This piece hangs a specimen grip in a tensile testing machine. All heights are measured down from its upper end.

- Machine socket: 12 mm bore, 25 mm deep. Its 6 mm pin crosses at 8 mm, front to back, and is pulled and refitted by hand.
- Grip: an aluminium hub whose mouth is at 30 mm, with a 12 mm bore and its floor at 43 mm. A 4 mm cross pin, tight in the hub, passes at 35.5 mm, left to right.
- The two pins must stand square to each other, since they turn the jaws to the machine.
- Load: 1 kN in tension along the axis.
- Handled daily in a dry laboratory; the surface should stay bright without paint.
- 400 a year.

Daily handling without paint points to stainless steel, and a round piece with two cross holes is a bar-turning job, so I take free-cutting 303. The diameter is 11.97 mm, a close slide in both 12 mm bores.

The weakest section is at the machine's pin. A 6.1 mm hole leaves about 43 mm², so 1 kN gives 23 MPa. The 0.1 mm of play lets the pin go in by hand, and a countersink at the front helps it find the hole.

The cross hole for the hub's pin is 4.1 mm: the pin is tight in the hub and slips through here. The stem is 42.7 mm long, so it stands 0.3 mm off the hub's floor. The cross pin alone then sets its height and angle. Both ends are chamfered for entry.

CAD program (CadQuery, mm):

```python
"""Stem, built upward from z = 0 at its lower end, with the front toward -Y.

STEM_TOP, CLEVIS_Z, CROSS_PIN_Z and the other heights are those in the whole grip, where the stem's upper end lies at 174; the brief measures down from that end.
"""

import cadquery as cq

FLANGE_TOP = 90.5
CYLINDER_H, STEM_D, STEM_TOP, CLEVIS_D, CLEVIS_Z = 43.5, 12, 174, 6, 166
HUB_H = 10
STEM_SEAT = 13
CROSS_PIN_D = 4
CROSS_PIN_Z = 138.5
STEM_FLOAT = 0.3  # the stem stands off the floor of its seat, so that the cross pin alone sets its height and turn
SLIP = 0.1
CLOSE = 0.03
LEAD = 0.5
BREAK = 0.3
TOP = FLANGE_TOP + CYLINDER_H
STEM_LOW = TOP + HUB_H - STEM_SEAT + STEM_FLOAT


def stem_outline():
    r, length = (STEM_D - CLOSE) / 2, STEM_TOP - STEM_LOW
    return [(r - LEAD, 0), (r, 1), (r, length - 0.8), (r - 0.8, length)]


stem = (
    cq.Workplane("XZ")
    .polyline([(0, 0), *stem_outline(), (0, STEM_TOP - STEM_LOW)])
    .close()
    .revolve(360, (0, 0, 0), (0, 1, 0))
    .copyWorkplane(cq.Workplane("XZ", origin=(0, -STEM_D / 2, CLEVIS_Z - STEM_LOW)))
    .cskHole(CLEVIS_D + SLIP, CLEVIS_D + SLIP + 2 * BREAK, 90)
    .copyWorkplane(cq.Workplane("YZ", origin=(STEM_D / 2, 0, CROSS_PIN_Z - STEM_LOW)))
    .cskHole(CROSS_PIN_D + SLIP, CROSS_PIN_D + SLIP + 2 * BREAK, 90)
)

result = stem
```
